Shelf rails on a delivery robot end in cut steel tube at knee and hip height, where people pass. Each end needs a blunt closure.
- Rail: box section, 50 mm high and 15 mm thick, wall 1.5 mm, inside corners of 1 mm radius. The outer faces should run on flush.
- Beside the rail, the shelf floor's rolled edge reaches 12 mm past the rail's end; hands and clothes should meet the closure first.
- It may stand out up to 60 mm from the rail's end.
- Someone leaning on it pushes its outer face toward the shelf with 200 N, 10 mm from the tip.
- No screw or sharp edge in reach.
- The rail is powder-coated steel and can't be worked on afterwards.
- There are eight ends on a robot, so 8,000 are needed a year.

At 8,000 a year a moulding is the obvious way, in tough PC-ABS with 2.5 mm walls. The cap continues the rail's 50 x 15 section for 50 mm and ends in a half circle of 25 mm radius. So it reaches 38 mm past the shelf's edge.

A plug 20 mm long is bonded into the tube. It is 0.15 mm smaller than the opening all round, for the glue, and its corners are bevelled to pass the tube's inside radii. Four pockets keep its walls thin enough to mould without sinks.

The push bends the cap toward the shelf. Its weakest place is just outside the rail, where only a channel of 2.5 mm walls is left: 200 N x 37.5 mm = 7.5 N m, or about 27 MPa at the free rims. That is around half of what PC-ABS bears. In the plug it is about 22 MPa.

The open side faces the shelf, so the mould needs no slides; the parting line steps down along the plug. Seven hollow bosses rise inside the round end.

No edge in reach may be sharp. Square corners would also stand 1 mm proud of the tube's corners at the rail's end, whose outside radius is 1 + 1.5 = 2.5 mm. So the edge round the outer face has the same 2.5 mm radius, both edges of the open rim have 1 mm, and the bosses' ends 0.5 mm. Only the end that butts against the rail stays square, so that it covers the cut steel. There the rim's two outside corners start with 2.5 mm too, and run out to 1 mm within the 2.5 mm thick end wall. The parting line runs 1 mm below the rim, and about 2 mm below it at the rail. The rounding costs little strength: with square rims the stress there would be 26 MPa instead of 27.

The model, in CadQuery:

```python
"""Rail cap."""

import math
import cadquery as cq

WALL = 3
ROOT = WALL / 4
DRAFT = 1
SLOT_DRAFT = 0.6
RAIL_H = 50
RAIL_T = 15
RAIL_WALL = 1.5
RAIL_CAP_L, RAIL_CAP_PLUG = 50, 20
TUBE_CORNER, RIM_ROUND, BOSS_ROUND = 2.5, 1, 0.5  # radii: the rail's outside corners and the outer face's edge; the open rim's edges; the bosses' ends


def tan(degrees):
    return math.tan(math.radians(degrees))


def polar(radius, degrees):
    return radius * math.cos(math.radians(degrees)), radius * math.sin(math.radians(degrees))


def mirrored(half):
    """A whole outline from its half on the +x side."""
    return half + [(-p[0], *p[1:]) for p in reversed(half) if p[0]]


def beyond(x, z, draft):
    """What lies on the -x side of a drafted end face through (x, z)."""
    lean = 20 * tan(draft)
    return (
        cq.Workplane("XZ")
        .polyline([(x - 10, z - 20), (x + lean, z - 20), (x - lean, z + 20), (x - 10, z + 20)])
        .close()
        .extrude(RAIL_H, both=True)
    )


def rail_corners():
    """What the open rim's corners must lose to meet the tube's; it runs out within the end wall."""
    corner = (-1, RAIL_H / 2 - TUBE_CORNER, RAIL_T - TUBE_CORNER)
    cone = cq.Solid.makeCone(TUBE_CORNER - 0.2, TUBE_CORNER + 0.7, 3.5, cq.Vector(*corner), cq.Vector(1, 0, 0))
    part = cq.Workplane(origin=corner).box(3.5, 4, 4, centered=False).cut(cq.Workplane(obj=cone))
    return part.union(part.mirror("XZ"))


def rail_cap_body(inset):
    """The cap has its outer face on z = 0 and its open side up; the plug points to -x."""
    h, edge = RAIL_H / 2 - inset, inset / 2 or TUBE_CORNER
    end = inset or -5  # the outside is rounded all round, and then cut off square at the rail
    centre, corner = RAIL_CAP_L - RAIL_H / 2, edge + 0.5
    part = (
        cq.Workplane(origin=(0, 0, RAIL_T))
        .moveTo(centre, -h)
        .threePointArc((centre + h, 0), (centre, h))
        .lineTo(end + corner, h)
        .tangentArcPoint((-corner, -corner))
        .lineTo(end, corner - h)
        .tangentArcPoint((corner, -corner))
        .close()
        .extrude(inset - RAIL_T, taper=SLOT_DRAFT)
        .faces("<Z").edges().fillet(edge)
    )
    if not inset:
        part = part.faces(">Z").edges().fillet(RIM_ROUND)
        part = part.cut(beyond(0, RAIL_T, SLOT_DRAFT)).cut(rail_corners())
    return part


PLUG_IN = RAIL_WALL + 0.15  # the tube's wall and the glue line
PLUG_TOP = RAIL_T - PLUG_IN
PLUG_SEAM = PLUG_TOP - 1.1


def rail_plug():
    """Bonded into the rail, with bevelled corners."""
    half = RAIL_H / 2 - PLUG_IN
    return (
        cq.Workplane("YZ", origin=(-RAIL_CAP_PLUG, 0, 0))
        .polyline(mirrored([(half - 1.25, PLUG_IN), (half - 0.15, PLUG_IN + 1.1), (half, PLUG_SEAM), (half - 1.1, PLUG_TOP)]))
        .close()
        .extrude(RAIL_CAP_PLUG + 2)
        .cut(beyond(-RAIL_CAP_PLUG, PLUG_TOP, DRAFT))
    )


wall, middle = 2.5, RAIL_CAP_L - RAIL_H / 2
spots = [(middle, 0)] + [(middle + x, y) for x, y in (polar(14, a) for a in range(0, 360, 60))]


def cones(bottom_radius, top_radius):
    """A cone on each spot, from the cap's floor to its rim."""
    cone = cq.Solid.makeCone(bottom_radius, top_radius, RAIL_T - wall)
    return cq.Workplane(origin=(0, 0, wall)).pushPoints(spots).eachpoint(lambda loc: cone.moved(loc), True)


def boss_edges(z):
    """Picks the bosses' circles, inside and outside, at a height."""
    return lambda e: abs(e.Center().z - z) < 0.01 and 3 < e.radius() < 6


pockets = (
    cq.Workplane(origin=(1 - RAIL_CAP_PLUG / 2, 0, PLUG_TOP))
    .sketch()
    .rarray(1, 11, 1, 4)
    .rect(RAIL_CAP_PLUG - 3, 8.7)
    .reset()
    .vertices()
    .fillet(1.5)
    .finalize()
    .extrude(PLUG_IN + wall - PLUG_TOP, taper=DRAFT)
    .faces("<Z").edges().fillet(wall / 2)
)

cap = rail_cap_body(0).union(rail_plug()).cut(pockets).cut(rail_cap_body(wall))
# the cavity's rim, not the edges at the rail
cap = cap.edges(
    cq.selectors.BoxSelector(
        (wall - 0.5, -RAIL_H / 2 + wall - 0.5, RAIL_T - 0.1),
        (RAIL_CAP_L - wall + 0.5, RAIL_H / 2 - wall + 0.5, RAIL_T + 0.1),
        boundingbox=True,
    )
).fillet(RIM_ROUND)
cap = cap.union(cones(5.2, 5)).cut(cones(3.3, 3.5))
cap = cap.edges("%CIRCLE").filter(boss_edges(wall)).fillet(ROOT)
cap = cap.edges("%CIRCLE").filter(boss_edges(RAIL_T)).fillet(BOSS_ROUND)

result = cap
```
